- Core of a robot joint's output: it joins gear cup, bearing and link.
- Datum: hub front face, z = 0, z running back.
- Bearing inner race: bore 30, z = 1.3 to 6.3, pressed back by a flange in front.
- That flange has three Ø3 dowels on Ø25 at 30°, 150° and 270°, reaching z = 3.5, and three M2.5 screws at 90°, 210° and 330°.
- Link: six M4 screws on Ø17 from 0°, entering at z = 0.
- Gear cup: bore 11, boss Ø23, z = 7.6 to 10, on a 0.1 shim. Six M3 screws on Ø17 from 30° pull 3.5 kN each and reach 4.5 mm into the hub. It must be central to the bearing within 0.02.
- A sensing rod, Ø3.99, starts at z = 4.5 on the axis and runs back.
- Grease behind, none allowed in front.
- 60 N m peak, 1.89 kN thrust either way. 2,000 a year.

Two rings of screws enter a body only 7.5 mm thick from opposite faces, and grease mustn't find a way through. All holes are therefore blind. The M4 and M3 holes are drilled 6.7 deep, leaving 0.8 mm, and stand 30° apart on Ø17 with 0.9 mm between threads. Their bottoms must be flat, as drawn: the 118° point of an ordinary 3.3 drill runs 1.65 / tan 59° = 1.0 mm deeper and would break through, and that of the 2.5 drill would leave 0.05 mm. A flat-bottomed drill or end mill therefore finishes them, and the equally deep M2.5 holes, and no drill point goes below 6.7.

Each M3 pulls 3.5 kN on 4.5 mm of thread. That is roughly 165 MPa of shear, which calls for 7075-T6. The dowels carry 1.6 kN each.

The seat is Ø29.99, slightly loose, because aluminium grows into the steel race as it warms. A Ø33 collar, 1.2 thick, backs the race; thrust shears it at 1,890 / (π x 30 x 1.2) = 17 MPa. The Ø10.99 pilot for the cup is turned with the seat held in a collet.

Only 1 mm separates the dowel holes from the seat, so their press is light: Ø2.99, reamed with the flange.

The part in build123d (millimetres):

```python
"""Output hub, built with z = 0 on its front face and +z toward the rear.

Sizes named ..._AT are counted from a plane HUB_AT = 0.5 in front of that face.
"""

from build123d import *

EDGE = 0.3
FIT = 0.03  # play of a plain pilot or a bonded seat
SLIP = 0.01
TAP_DRILL = {2: 1.6, 2.5: 2.05, 3: 2.5, 4: 3.3}
DOWEL_DRILL, REAM_SHORT = 2.35, 0.6  # drilled first, and so much deeper than a blind hole is reamed
XR_BORE = 30
XR_W = 5
XR_AT = 1.8
XR_BACK_AT = XR_AT + XR_W
FLANGE_D = 33
FLANGE_PROUD = 2.5
FLANGE_AT = -FLANGE_PROUD
OUTPUT_PCD, OUTPUT_HOLES = 17, 6
HUB_AT, HUB_COLLAR_T, HUB_PILOT_L = 0.5, 1.2, 4
HUB_D, HUB_SEAT_L = XR_BORE - SLIP, XR_BACK_AT - HUB_AT  # near g6, since the aluminium grows into the race as it warms
HUB_L = HUB_SEAT_L + HUB_COLLAR_T
HUB_THREAD_L, HUB_DRILL_L = 5.6, 6.7  # blind from either face, so that the grease stays in
CLAMP_PCD = 25
CLAMP_COUNT = 3
CLAMP_TURN = 90
CLAMP_THREAD_L = 5.9
HUB_DOWEL_D, HUB_DOWEL_L, HUB_DOWEL_TURN, HUB_DOWEL_DRILL, PLATE_DOWEL_IN = 3, 8, 30, 2.7, 1.5  # 1.6 kN each at peak torque
HUB_DOWEL_GRIP = 0.01  # a light press, since the bearing's seat lies close behind these dowels and must stay round
HUB_DOWEL_TIGHT = HUB_DOWEL_D - HUB_DOWEL_GRIP
HUB_DOWEL_AT = FLANGE_AT - PLATE_DOWEL_IN
HUB_DOWEL_IN = HUB_DOWEL_AT + HUB_DOWEL_L - HUB_AT
CUP_SCREW_TURN = 30
BOSS_BORE = 11
ROD_BEARING = (4, 7, 2.5)
ROD_AT = 5
ROD_HOLE_D = ROD_BEARING[0] + FIT
ROD_DRILL = 3.8


def section(*corners):
    """Half section of a round piece, from corners (diameter, z)."""
    with BuildSketch(Plane.XZ) as half:
        Polygon(*[(d / 2, z) for d, z in corners], align=None)
    return half.sketch


def rims(piece, *corners):
    """The circular edges at corners (diameter, z)."""
    circles = piece.edges().filter_by(GeomType.CIRCLE)
    return [e for e in circles if any(abs(2 * e.radius - d) < 1e-3 and (e.arc_center - Vector(0, 0, z)).length < 1e-3 for d, z in corners)]


def reamed_hole(d, length, drill=DOWEL_DRILL):
    Hole(d / 2, length)
    Hole(drill / 2, length + REAM_SHORT)


pilot, end = BOSS_BORE - SLIP, HUB_L + HUB_PILOT_L
with BuildPart() as hub:
    revolve(section((0, 0), (HUB_D, 0), (HUB_D, HUB_SEAT_L), (FLANGE_D, HUB_SEAT_L), (FLANGE_D, HUB_L), (pilot, HUB_L), (pilot, end), (0, end)), Axis.Z)
    chamfer(rims(hub, (HUB_D, 0), (pilot, end)), EDGE)
    for m, face, turn in ((4, 0, 0), (3, HUB_L, CUP_SCREW_TURN)):  # for the link's screws and the cup's
        with Locations((0, 0, face)), PolarLocations(OUTPUT_PCD / 2, OUTPUT_HOLES, turn):
            Hole(m / 2, HUB_THREAD_L)
            Hole(TAP_DRILL[m] / 2, HUB_DRILL_L)
    with PolarLocations(CLAMP_PCD / 2, CLAMP_COUNT, CLAMP_TURN):
        Hole(2.5 / 2, CLAMP_THREAD_L)
        Hole(TAP_DRILL[2.5] / 2, HUB_DRILL_L)
    with PolarLocations(CLAMP_PCD / 2, CLAMP_COUNT, HUB_DOWEL_TURN):
        reamed_hole(HUB_DOWEL_TIGHT, HUB_DOWEL_IN, HUB_DOWEL_DRILL)
    with Locations((0, 0, end)):
        reamed_hole(ROD_HOLE_D, HUB_AT + end - ROD_AT, ROD_DRILL)

result = hub.part
```
